The front cover of a freezer's base is a 1 mm steel skin bent round two corners, open at top and bottom. It needs a floor that closes it below and holds its shape.

The datum is the middle of the skin's lower back edge.
- The skin's inner faces lie at x = ±349 and 69 mm ahead, and meet in corners of 10 mm inside radius.
- The back is open and stands against the base's front wall.
- In the front face an air opening begins 15 mm above the lower edge, from x = −276 to 106. Nothing may show in it.
- Two upright sheet rails inside the cover are welded on to the floor.
- No joint with the skin may be left bare to rust.
- Shoes and wet mops strike the cover.
- 2,000 a year.

This is a 1 mm DC01 plate, 698 × 69 mm, with its front corners rounded to 10 mm so that it fills the skin. It is thick enough to weld to a 1 mm skin and to the rails.

A plate's edge can't be spot welded to a sheet, so three tabs are folded up along the front and the sides. They are 12 mm high, which gives the electrodes room and still ends 3 mm below the air opening. The front tab is 672 mm long and the side tabs 53 mm. All stop 3 mm short of the round corners, since a straight bend can't follow them. Small notches at the ends of each tab keep the sheet from tearing at the bend.

The blank is laser cut and folded on a brake. Powder coating comes after welding, so that it covers the welds and the edges of the joints. It can't get in between the tabs and the skin, but mop water can, so the faces that meet there are given a weld-through zinc primer before they are welded.

The model, in build123d:

```python
"""Cover floor."""

from build123d import *

W = 700
TAB = 12
COVER_Y = -70
COVER_R = 10
COVER_T = 1
CUT, LOW = Mode.SUBTRACT, (Align.CENTER, Align.CENTER, Align.MIN)


def outline(*corners):
    """A polygon; a third number rounds that corner."""
    with BuildSketch() as shape:
        Polygon(*[c[:2] for c in corners], align=None)
        for x, y, r in (c for c in corners if len(c) > 2):
            fillet(shape.vertices().sort_by_distance((x, y, 0))[0], r)
    return shape.sketch


def strip(t, *line):
    """The section of a bent sheet that lies left of a line; a third number is an inside radius other than t."""
    left = [Vector(a[1] - b[1], b[0] - a[0]).normalized() for a, b in zip(line, line[1:])]
    near, far = [], []
    for corner, a, b in zip(line, left[:1] + left, left + left[-1:]):
        other, r, turn = Vector(corner[:2]) + (a + b) * (t / (1 + a.dot(b))), (*corner, t)[2], a.cross(b).Z
        near.append((*corner[:2], r + t * (turn > 0))[:3 if turn else 2])
        far.append((other.X, other.Y, r + t * (turn < 0))[:3 if turn else 2])
    return outline(*near, *far[::-1])


def rooms(places, w, d, t):
    with Locations(*places):
        Box(w, d, t, align=LOW, mode=CUT)


sides = (-1, 1)
w = W - 2 * COVER_T
front = COVER_Y + COVER_T
back = 0
r = COVER_R
t = COVER_T
sides = sides

tabs = [(Pos(0, front), w - 2 * r - 6)] + [(Pos(s * w / 2, (front + r + back) / 2) * Rot(0, 0, 90 * s), back - front - r - 6) for s in sides]
with BuildPart() as cap:
    extrude(outline((-w / 2, back), (-w / 2, front, r), (w / 2, front, r), (w / 2, back)), t)
    for place, length in tabs:
        rooms([place], length + 2, 6 * t, t)
        extrude(place * Plane.YZ.location * strip(t, (0, TAB), (0, 0), (5 * t, 0)), length / 2, both=True)

result = cap.part
```
